The front panel of an equipment cabinet is a flat 1.5 mm sheet. Along its upper edge it is held only at its ends, 508 mm apart, so its middle would drum and gape. A small holder is needed there.

- It hangs from the underside of a 15 mm steel top plate, on the cabinet's centreline.
- The panel's back face lies 0.5 mm ahead of that plate's front edge, and must rest on the holder.
- One M4 x 6 button screw comes through the panel from the front, 14 mm below the plate's underside.
- Allow for a 100 N pull on the panel.
- Used indoors; 100 a year.

One screw needs one thread, so this is a plain plate of 40 x 28 x 4 mm, laser-cut from S235 and welded to the plate above it.

The M4 x 6 screw passes 1.5 mm of panel and enters 4.5 mm, so 4 mm of steel uses nearly all of it and gives more than five turns. The thread goes right through, so the screw can't bottom. It sits in the middle of the tab, 14 mm from the top and bottom edges.

A pull of 100 N at 14 mm bends the upper edge with 1.4 N·m. Over a section of 40 x 4 mm that is 1400 / 107 = 13 MPa, so no rib or fold is needed. The 40 mm width leaves a good length for the weld.

CAD program (FreeCAD, mm):

```python
"""Panel tab. x runs across the cabinet from its centreline, y up from the floor, with the top plate's underside at 877, and z forward, with the panel's back face at 4."""

import FreeCAD as App
import Part
from FreeCAD import Vector

CABINET_Z = 892
GIRDER_T = 4
TOP_T = 15
TOP_Z = CABINET_Z - TOP_T
FRONT_PANEL_SCREW_Z = 863

tab = Part.makeBox(40, 28, GIRDER_T, Vector(-20, TOP_Z - 28, 0))
hole = Part.makeCylinder(4 / 2, GIRDER_T + 2, Vector(0, FRONT_PANEL_SCREW_Z, -1))
tab = tab.cut(hole)

result = tab
Part.show(result)
```
